We need the rear end shield of a 1 kW servo motor. It centres the rear bearing and carries the encoder's mounting plate. Zero is the housing's rear end face; rearward is positive.

The housing has a 117 H7 bore, 7.5 deep, and four M5 threads 16 deep at radius 65.5, first at 31.5 degrees. The bearing is 47 outside and lies from -14 to 0, free to slide, with a wave spring in the 2 mm behind it. The shaft behind it is 20 mm, then 17. The encoder plate has a 110 mm spigot whose front face sits at 8.5; its three M4 screws stand at radius 44, first at 0 degrees. Its rim begins at 14. Both joints are sealed by 1.5 mm O-rings; the encoder plate's spigot has the groove for its own, from 9.85 to 12.

A connector of 6.9 x 5.4 mm must pass at radius 42, at 180 degrees. Keep everything behind -20. Radial load is 350 N at about 80 °C. Yearly need: 6,000.

A sliding bearing needs a seat that neither grips nor loosens as it warms, so I cast the bracket in grey iron, which grows nearly as bearing steel does. Sand casting gives the shape; turning gives the fits.

The 117 js7 spigot and the 47.01 mm bearing seat open to the same side and can be turned together. The seat runs on to 2, which leaves the wave spring its 2 mm. A web 7 mm thick, from 1.5 to 8.5, joins hub and rim, with six ribs on its front. It takes the plate's M4 threads right through.

The rear recess is 110 mm across and ends at 13.5. The encoder plate therefore seats on the web, and its rim stays 0.5 mm clear. Four ears, 6 mm thick under the screw heads, reach the housing's threads. The lead hole is 10 mm, as the connector measures 8.8 mm across its corners.

CAD program (FreeCAD, mm):

```python
"""Rear bracket."""

from math import cos, radians, sin, tan
import FreeCAD as App
import Part
from FreeCAD import Vector

FRAME = 130
HALF = FRAME / 2
HOUSING_Z, HOUSING_L = 14, 184
BRACKET_Z = HOUSING_Z + HOUSING_L
TIE_R, TIE_ANGLE = 65.5, 31.5  # the four body screws at each end
LEAD_IN = 0.5
STOCK = 2
SAND_DRAFT = 1.5
CLEAR = {3: 3.4, 4: 4.5, 5: 5.5}  # ISO 273 clearance holes
GROOVE_W = 2.15
GROOVE_DEPTH = 1.15
REGISTER_D = 117
REAR_PILOT_D = 110  # centres the encoder plate
CAST_ROUND = 1.2
TIE_BORE_D = 10
REAR_BEARING, REAR_BEARING_Z = (20, 47, 14), 184  # 6204
SEAT_PLAY = 0.01  # bearing bores are H7
RIM_BORE, RIBS, RIB_W, RIB_H, CAST_FILLET = 106, 6, 5, 8, 3  # inside both end shields
COLUMN_FLANK = 35
PAD_W = 44.4
NECK_D, NECK_END_D, BRACKET_L = 128, 125.4, 13.5
EAR_R, EAR_T, EAR_SPOT = 10, 6, 0.5
BRACKET_SPIGOT, BRACKET_GROOVE = 6.5, -4.15
BRACKET_FLOOR, BRACKET_SEAT, BRACKET_PARTING = 1.5, 8.5, 2  # the web's two faces, and where the flask splits
BRACKET_HUB_D, BRACKET_HUB_Z, SPRING_GAP, SHAFT_HOLE_D = 62, -15.5, 2, 30
PLATE_SCREW_R = 44
GROMMET_X = -42
GROMMET_D = 10
ORIGIN, AXIS = Vector(0, 0, 0), Vector(0, 0, 1)


def polar(r, angle):
    return r * cos(radians(angle)), r * sin(radians(angle))


def slope(height, angle):
    return height * tan(radians(angle))


def revolved(points):
    """A turned solid from the (r, z) points of half its section."""
    corners = [Vector(r, 0, z) for r, z in points]
    return Part.Face(Part.makePolygon(corners + corners[:1])).revolve(ORIGIN, AXIS, 360)


def o_ring_groove(d, z):
    """The four corners of an O-ring groove that starts at z in a spigot of diameter d, in the order of rising z."""
    r, floor = d / 2, d / 2 - GROOVE_DEPTH
    return [(r, z), (floor, z), (floor, z + GROOVE_W), (r, z + GROOVE_W)]


def column(z):
    """The outline of an ear at height z, round its body screw, with one square and one slanted flank."""
    radius = EAR_R - slope(abs(z - BRACKET_PARTING), SAND_DRAFT)
    centre = Vector(*polar(TIE_R, TIE_ANGLE), z)
    tip = centre + Vector(*polar(radius, -COLUMN_FLANK), 0)
    middle = centre + Vector(*polar(radius, (90 - COLUMN_FLANK) / 2), 0)
    top = centre + Vector(0, radius, 0)
    # The inner corners scale with the radius, which keeps every flank flat; they end inside the neck
    corner = top - Vector(1.4 * radius, 0, 0)
    foot = tip + Vector(*polar(1.2 * radius, -COLUMN_FLANK - 90), 0)
    return Part.Wire([
        Part.Arc(tip, middle, top).toShape(),
        Part.LineSegment(top, corner).toShape(),
        Part.LineSegment(corner, foot).toShape(),
        Part.LineSegment(foot, tip).toShape(),
    ])


def pad_outline(z):
    """The outline of the flat pad at height z."""
    inset = slope(abs(z - BRACKET_PARTING), SAND_DRAFT)
    x, low, high = PAD_W / 2 - inset, HALF - 8 + inset, HALF - inset
    return Part.makePolygon([Vector(-x, low, z), Vector(x, low, z), Vector(x, high, z), Vector(-x, high, z), Vector(-x, low, z)])


def shield_ribs(inner, outer, floor, way):
    """Radial ribs that stand on an end shield's floor."""
    top = RIB_W / 2 - slope(RIB_H, 3)
    root = RIB_W / 2 + slope(1, 3)  # 1 mm inside the floor
    low, high = floor - way, floor + way * RIB_H
    corners = [Vector(inner, y, z) for y, z in [(-root, low), (root, low), (top, high), (-top, high), (-root, low)]]
    one = Part.Face(Part.makePolygon(corners)).extrude(Vector(outer - inner, 0, 0))
    return [one.rotated(ORIGIN, AXIS, (180 + 360 * i) / RIBS) for i in range(RIBS)]


BRACKET_BORE_END = REAR_BEARING_Z + REAR_BEARING[2] + SPRING_GAP - BRACKET_Z


def bracket_casting():
    """The rear bracket as cast. It parts through its web."""
    back, rim, hub, parting = BRACKET_L + STOCK, -BRACKET_SPIGOT - STOCK, BRACKET_HUB_Z - STOCK, BRACKET_PARTING
    taper = (NECK_D - NECK_END_D) / 2 / (BRACKET_L - parting)
    spigot, recess, bore, hole = REGISTER_D / 2 + STOCK, REAR_PILOT_D / 2 - STOCK, REAR_BEARING[1] / 2 - STOCK, SHAFT_HOLE_D / 2 - STOCK
    floor = [(RIM_BORE / 2 - 1, BRACKET_FLOOR), (BRACKET_HUB_D / 2 + 1, BRACKET_FLOOR)]

    ear_top = EAR_T + EAR_SPOT
    ear = Part.makeLoft([column(z) for z in (-STOCK, parting, ear_top)], True, True)
    ear = ear.makeFillet(CAST_ROUND, [e for e in ear.Edges if abs(e.CenterOfMass.z - ear_top) < 1e-4])
    ears = [ear.rotated(ORIGIN, AXIS, 90 * i) for i in range(4)]
    pad = Part.makeLoft([pad_outline(z) for z in (-STOCK, parting, EAR_T)], True, True)

    body = revolved([(NECK_D / 2 - 0.15, -STOCK), (NECK_D / 2, parting), (NECK_END_D / 2 - taper * STOCK, back), (recess, back), (recess - 0.3, BRACKET_SEAT + STOCK),
                     (hole, BRACKET_SEAT + STOCK), (hole - 0.4, parting), (hole - 0.3, BRACKET_BORE_END - STOCK), (bore - 0.6, BRACKET_BORE_END - STOCK), (bore, hub),
                     (BRACKET_HUB_D / 2, hub), *floor[::-1], (RIM_BORE / 2, rim), (spigot, rim), (spigot + 0.2, -STOCK)])
    body = body.makeFillet(CAST_FILLET, [e for e in body.Edges if isinstance(e.Curve, Part.Circle) and abs(e.CenterOfMass.z - BRACKET_FLOOR) < 1e-4])
    ribs = shield_ribs(BRACKET_HUB_D / 2 - 1, RIM_BORE / 2 + 1, BRACKET_FLOOR, -1)
    return body.multiFuse(ears + [pad] + ribs).removeSplitter()


spigot, seat, recess = REGISTER_D / 2, (REAR_BEARING[1] + SEAT_PLAY) / 2, REAR_PILOT_D / 2
# Turned: hub, spigot, joint face, the recess for the encoder plate and the bearing seat
turned = revolved([(seat + LEAD_IN, BRACKET_HUB_Z), (PLATE_SCREW_R, BRACKET_HUB_Z), (PLATE_SCREW_R, -BRACKET_SPIGOT), (spigot - LEAD_IN, -BRACKET_SPIGOT),
                   (spigot, 1 - BRACKET_SPIGOT), *o_ring_groove(REGISTER_D, BRACKET_GROOVE), (spigot, 0), (FRAME, 0), (FRAME, BRACKET_L),
                   (recess + LEAD_IN, BRACKET_L), (recess, BRACKET_L - 1), (recess, BRACKET_SEAT), (SHAFT_HOLE_D / 2, BRACKET_SEAT), (SHAFT_HOLE_D / 2, BRACKET_BORE_END),
                   (seat, BRACKET_BORE_END), (seat, BRACKET_HUB_Z + LEAD_IN)])
bracket = bracket_casting().common(turned)

holes = []
for i in range(4):
    x, y = polar(TIE_R, TIE_ANGLE + 90 * i)
    holes.append(Part.makeCylinder(CLEAR[5] / 2, BRACKET_L + STOCK, Vector(x, y, -STOCK)))
    holes.append(Part.makeCylinder(TIE_BORE_D / 2, BRACKET_L, Vector(x, y, EAR_T)))
for i in range(3):
    x, y = polar(PLATE_SCREW_R, 120 * i)
    holes.append(Part.makeCylinder(4 / 2, BRACKET_L - BRACKET_HUB_Z, Vector(x, y, BRACKET_HUB_Z)))
holes.append(Part.makeCylinder(GROMMET_D / 2, BRACKET_L - BRACKET_HUB_Z, Vector(GROMMET_X, 0, BRACKET_HUB_Z)))

result = bracket.cut(holes).removeSplitter()
Part.show(result)
```
